A small outrunner motor needs a core for twelve coils, built from sheets to a height of 7 mm. Each sheet slips over an 11 mm tube with a flat 5.2 mm from its axis, which must stop it turning against 0.2 N m. Fourteen magnets run round it at 11.2 mm radius and offer up to 35 µWb a pole; the field alternates at 3.5 kHz. The coils are wound through the slots after the stack gets 0.15 mm of insulation. There are four motors in a craft and 1,500 craft a year, and cost per sheet matters.

Iron loss at 3.5 kHz asks for thin sheet, and cost asks for few sheets. I settle on 0.35 mm silicon steel, 20 to a stack. That is 120,000 a year, which only stamping can supply cheaply.

The rim is 22 mm across, so the air gap is 0.2 mm. The bore is 11.06 mm, with a flat at 5.26 mm that keys on the tube's and leaves room for glue.

Twelve parallel teeth, 1.9 mm wide, end in shoes that spread the flux and keep the wire in. The slot mouths are 1.3 mm, to let the wire through. A tooth of 1.9 x 7 mm would need 2.6 T to pass a whole pole's flux, and steel saturates near 2. I accept that, because wider teeth would take the copper's room. A 1.07 mm yoke joins the teeth.

The model, in CadQuery:

```python
"""Stator lamination."""

import math
import cadquery as cq

STATOR_D = 22
LAMINATION_T = 0.35
TEETH = 12
YOKE_R = 6.6
SHOE_R = 10.3
TOOTH_W = 1.9
SLOT_MOUTH = 1.3
GLUE = 0.02
TUBE_D = 11
TUBE_FLAT = 5.2  # from the tube's axis; the flat keys the stack


def stator_slot():
    """The slot that lies on the x axis, run out past the rim."""
    slant = math.radians(180 / TEETH)
    flank = lambda x: x * math.tan(slant) - TOOTH_W / 2 / math.cos(slant)
    half = [
        (YOKE_R, flank(YOKE_R)),
        (SHOE_R - 0.3, flank(SHOE_R - 0.3)),
        (SHOE_R + 0.1, SLOT_MOUTH / 2),
        (STATOR_D / 2 + 0.6, SLOT_MOUTH / 2),
    ]
    return (
        cq.Workplane("XY")
        .polyline(half + [(x, -y) for x, y in half[::-1]])
        .close()
        .extrude(LAMINATION_T)
        .edges("|Z")
        .filter(lambda e: e.Center().x < SHOE_R)
        .fillet(0.3)
        .edges("|Z")
        .filter(lambda e: abs(e.Center().x - (SHOE_R + 0.1)) < 0.001)
        .fillet(0.2)
    )


LAMINATION_BORE, LAMINATION_FLAT = TUBE_D + 3 * GLUE, TUBE_FLAT + 3 * GLUE

slot = stator_slot().val()
slots = (
    cq.Workplane("XY")
    .polarArray(0, 0, 360, TEETH)
    .eachpoint(lambda loc: slot.moved(loc))
)

key_w = LAMINATION_BORE / 2 - TUBE_FLAT
key = (
    cq.Workplane("XY")
    .center(-LAMINATION_FLAT - key_w / 2, 0)
    .rect(key_w, TUBE_D / 2)
    .extrude(LAMINATION_T)
)

lamination = (
    cq.Workplane("XY")
    .circle(STATOR_D / 2)
    .circle(LAMINATION_BORE / 2)
    .extrude(LAMINATION_T)
    .cut(slots)
    .union(key)
)

result = lamination
```
